- Purpose: fixes the end of a toy car's gear motor to the right side rail, so that the motor can neither turn nor slide along its axis.
- Datum: the rail's top (z = 0), the flat end of the motor's can (y = 0, outward positive) and the middle between the can's two screws (x = 0, forward positive).
- Rail: flat top from y = −0.1 to 11.6 mm. It has a slot 4.3 mm wide at y = 5.6, for M4 screws anywhere from x = −24 to 16.
- Can: two 2.2 mm tapping screws enter its end at x = 4.5, z = 10.4 and at x = −4.5, z = 12.35.
- Above them a cable grommet starts at z = 16.1.
- A cross strip on the rail starts at x = 21.1.
- Load: 15 mN m of motor torque, and a share of the 13 N, forward and down, from a child leaning on the solar panel.
- A child fits the M4 screws from above. 10,000 a year.

The can's end is upright and the rail's top is level, so the piece is a bent angle. The upright leg lies flat on the can and the foot on the rail. Torque and push act in the plane of the upright leg, where 0.8 mm sheet is very stiff, so the frame's usual sheet will do.

The two tapping screws have 2.4 mm holes at the can's own positions. Because there are two of them, they also fix the angle at which the can stands.

The leg is 15.5 mm high. It covers the upper screw and stops 0.6 mm below the grommet.

The foot is 39.8 mm long and clears the cross strip by 1.2 mm. It has four 4.3 mm holes on a 10 mm pitch, 5.6 mm from the can's face. Screws go in the outer two, 30 mm apart, for a wide base. Free corners are rounded to 1.5 mm. DC01 is stamped, bent and nickel plated.

CAD program (CadQuery, mm):

```python
"""Motor bracket. The origin is the brief's datum, but here x points outward and y forward.

Along y; the foot lies along x, and the leg along z takes the can's two screws, which clock the gear motor."""

from math import cos, radians, sin
import cadquery as cq

PITCH = 10
HOLE = 4.3
WIDTH = 9.8  # of every strip
SHEET = 0.8
BEND_R = 0.8
CORNER_R = 1.5  # of plates and rails
LEG = 6.8  # from the wheels' axles up to the rail's top
SHORT_LEG = 5.6  # from the foot's holes to the can's face
WHEEL_D, WHEELBASE = 50, 110
MODULE = 1
DRIVE_TEETH = 25
AXLE_TEETH = 40
MESH_PLAY = 0.3
MESH_ANGLE = 102.5  # from the rear axle to the output shaft
OUTPUT_X = -3  # motor and output shaft stand in line, off the can's axis
TAPPING_HOLE = 2.4
REAR_PILLARS = [(11.2, 4.6), (11.2, -4.6)]
MOTOR_BRACKET_HOLES, MOTOR_BRACKET_X, MOTOR_BRACKET_H = 4, 106, 15.5  # on the right rail


def span(holes):
    return (holes - 1) * PITCH


def polar(radius, angle, centre=(0, 0)):
    return centre[0] + radius * cos(radians(angle)), centre[1] + radius * sin(radians(angle))


AXLE_Z = WHEEL_D / 2
RAIL_TOP = AXLE_Z + LEG
CENTRES = MODULE * (DRIVE_TEETH + AXLE_TEETH) / 2 + MESH_PLAY
EYE_X = OUTPUT_X + CENTRES
CAN_AXIS = polar(EYE_X, MESH_ANGLE, (WHEELBASE, AXLE_Z))
CAN_ANGLE = MESH_ANGLE + 180
CAN_SCREWS = [(MOTOR_BRACKET_X - x, z - RAIL_TOP)
              for x, z in (polar(across, CAN_ANGLE - 90, polar(along, CAN_ANGLE, CAN_AXIS)) for along, across in REAR_PILLARS)]


def angle_section(along_x, along_z, sheet=SHEET):
    """A bent corner with its outside on the axes."""
    outer_r = BEND_R + sheet
    return (
        cq.Workplane("XZ")
        .moveTo(along_x, 0)
        .lineTo(along_x, sheet)
        .lineTo(outer_r, sheet)
        .tangentArcPoint((sheet, outer_r), relative=False)
        .lineTo(sheet, along_z)
        .lineTo(0, along_z)
        .lineTo(0, outer_r)
        .tangentArcPoint((outer_r, 0), relative=False)
        .close()
    )


bracket = (
    angle_section(SHORT_LEG + WIDTH / 2, MOTOR_BRACKET_H)
    .extrude((span(MOTOR_BRACKET_HOLES) + WIDTH) / 2, both=True)
    .edges("|Z and >X").fillet(CORNER_R)
    .edges("|X and >Z").fillet(CORNER_R)
)
foot_holes = (
    cq.Workplane("XY", origin=(SHORT_LEG, 0, 0))
    .rarray(PITCH, PITCH, 1, MOTOR_BRACKET_HOLES)
    .circle(HOLE / 2)
    .extrude(SHEET)
)
screw_holes = cq.Workplane("YZ").pushPoints(CAN_SCREWS).circle(TAPPING_HOLE / 2).extrude(SHEET)

result = bracket.cut(foot_holes).cut(screw_holes)
```
